- Carries one motor of a racing quadcopter. This hand serves front left and rear right: 6,000 a year.
- Datum: craft centre, u outward along the arm.
- Two plates, 6 mm apart, clamp the root with M3 screws at u = 23.5 and 34.3.
- A screw head 5.5 mm across and 3 mm high sits between the plates at u = 14.1 and can locate the root.
- Neighbouring arms lie at 90 degrees on both sides. A battery strap needs a 23.2 mm square round the centre, with its corners on the arms' axes.
- The motor stands on top at u = 105, on four M3 screws on a 16 mm circle, at 45 degrees to u. Its shaft screw, with a 4.7 mm head, must be reached from below.
- The motor's spinning can is 27.8 mm across. Fore or aft (45 degrees clockwise from u, seen from above), the arm should meet a gate before the can does.
- Wires lie on top, under a cover 10.2 mm wide.
- Loads at the motor: 16 N upward in flight; 250 N up or down in a crash, without a set. Keep it light.

The crash sets the section. I rout the arm from 6 mm 7075-T6 (yield 503 MPa), 11 mm wide, and anodise it.

The wires need a whole top face, so the weight comes out from below: a pocket 5.2 mm deep under a 0.8 mm skin. The moment falls toward the motor, so the side walls thin from about 3.5 to 1.2 mm. At u = 40 the section modulus is about 45 mm³, and 250 N x 65 mm / 45 = 361 MPa. An open channel twists easily, which I accept.

The root ends in a fork with a 5.7 mm seat, which finds the 5.5 mm screw head during assembly. Two windows beside the root screws save more weight.

At the tip, metal stays round the four motor screws, and a 7 mm hole reaches the shaft screw. One lobe runs out to 15.25 mm from the motor's axis, 1.35 mm beyond the can, on the side that meets the gate.

The part in build123d (millimetres):

```python
"""Arm. Front left and rear right."""

import math
from build123d import *

DIAGONAL = 210
REACH = DIAGONAL / 2
ARM_T = 6
M3_HOLE = 3.2
INSIDE_R = 1.6  # inside corners, for a 3 mm router bit
ARM_W, ROOT_W, ROOT_END = 11, 16, 36.5
ROOT_FLAT = 17.6  # the flat where two arm roots meet, from the centre
SEAM_GAP = 0.1
ROOT_ROOM = 12  # the roots end so far from the centre, and leave the strap its way
FORK_D = 5.7  # the root's fork locates on a stack screw's head, with room for the anodising
ARM_SCREWS = (23.5, 34.3)  # along the arm
LOBE_LONG, LOBE_SHORT, LOBE_ROOT = 15.25, 11.75, 4.6  # 179 x 172 over the tips
MOTOR_PCD = 16  # motor mount: four M3 on this circle
SHAFT_CLEARANCE = 7
EDGE_CHAMFER, HOLE_CHAMFER = 0.4, 0.3
STACK_PITCH = 20  # 20 x 20 board stack
SKIN = 0.8  # what is left over each pocket
ARM_POCKET = [(38, 1.9), (82, 4.3), (95.3, 4.3), (97, 2.9), (REACH, 2.9)]  # half outline: the walls thicken with the bending moment
TIP_RECESS = 11  # between the motor's screws
ROOT_WINDOW = [(9.7, 8.5), (14.4, 3.9), (17.6, 2.5), (28.5, 2.5), (39.4, 7.2), (16.5, 7.2), (12.5, 11.2)]  # on each side of the arm's screws


def mirrored(half):
    """A closed outline from its half on the +y side."""
    return [*half, *[(x, -y) for x, y in reversed(half) if y]]


def turned(points, angle):
    c, s = math.cos(math.radians(angle)), math.sin(math.radians(angle))
    return [(x * c - y * s, x * s + y * c) for x, y in points]


def outline(points, radius=0, inside=None):
    """A sketch through the points; corners get the radius, and inside corners their own if it is given."""
    area = sum(a[0] * b[1] - a[1] * b[0] for a, b in zip(points, points[1:] + points[:1]))
    points = points if area > 0 else points[::-1]
    hollow = [Vector(b) for a, b, c in zip(points[-1:] + points, points, points[1:] + points[:1]) if (Vector(b) - Vector(a)).cross(Vector(c) - Vector(b)).Z < 0]
    with BuildSketch(mode=Mode.PRIVATE) as sketch:
        Polygon(*points, align=None)
        corners = [Vector(v) for v in sketch.vertices()]
        for r, some in ((inside or radius, hollow), (radius, [p for p in corners if all((p - h).length > 1e-6 for h in hollow)])):
            if r and some:
                fillet([v for v in sketch.vertices() if any((Vector(v) - p).length < 1e-6 for p in some)], r)
    return sketch.sketch_local


def arm_outline():
    along_seam = lambda v: (v + SEAM_GAP / math.sqrt(2), v)
    diagonal = ROOT_FLAT * math.sqrt(2)
    root = [along_seam(ROOT_ROOM / math.sqrt(2)), along_seam(diagonal / 2), (diagonal - ROOT_W / 2, ROOT_W / 2), (ROOT_END, ROOT_W / 2), (ROOT_END + (ROOT_W - ARM_W) / 2, ARM_W / 2)]
    short, neck = LOBE_SHORT, LOBE_SHORT - ARM_W / math.sqrt(2)
    tip = [(-neck, -short), (2, -short), (3.8, 1.6 - short), (LOBE_ROOT, -LOBE_ROOT), (LOBE_LONG - 1, -2.7), (LOBE_LONG, -1.6), (LOBE_LONG, 1.6), (LOBE_LONG - 1, 2.7), (LOBE_ROOT, LOBE_ROOT),
           (3.8, short - 1.6), (2, short), (-2, short), (-3.8, short - 1.6), (-LOBE_ROOT, LOBE_ROOT), (1.6 - short, 3.8), (-short, 2), (-short, -neck)]
    return [(ROOT_ROOM * math.sqrt(2), 0)] + [(u, -v) for u, v in root] + [(REACH + u, v) for u, v in turned(tip, -45)] + root[::-1]


MOTOR_SCREWS = turned([(MOTOR_PCD / 2, 0), (0, MOTOR_PCD / 2), (-MOTOR_PCD / 2, 0), (0, -MOTOR_PCD / 2)], 45)
ARM_HOLES = [(u, 0) for u in ARM_SCREWS] + [(REACH + u, v) for u, v in MOTOR_SCREWS]


def arm_pocket():
    with BuildSketch(mode=Mode.PRIVATE) as pocket:
        add(outline(mirrored(ARM_POCKET), INSIDE_R))
        with Locations((REACH, 0)):
            Circle(TIP_RECESS / 2)
    return pocket.sketch_local


with BuildPart() as arm:
    with BuildSketch():
        add(outline(arm_outline(), 0.8, INSIDE_R))
        with Locations((STACK_PITCH / math.sqrt(2), 0)):
            Circle(FORK_D / 2, mode=Mode.SUBTRACT)
    extrude(amount=ARM_T)
    chamfer([e for e in arm.edges() if e.bounding_box().size.Z < 1e-3], EDGE_CHAMFER)
    with Locations(*ARM_HOLES):
        Hole(M3_HOLE / 2)
    chamfer([e for e in arm.edges().filter_by(GeomType.CIRCLE) if e.is_closed], HOLE_CHAMFER)
    with Locations((REACH, 0)):
        Hole(SHAFT_CLEARANCE / 2)
    extrude(arm_pocket(), ARM_T - SKIN, mode=Mode.SUBTRACT)
    with BuildSketch():
        add(outline(ROOT_WINDOW, INSIDE_R))
        mirror(about=Plane.XZ)
    extrude(amount=ARM_T, mode=Mode.SUBTRACT)

result = arm.part
```
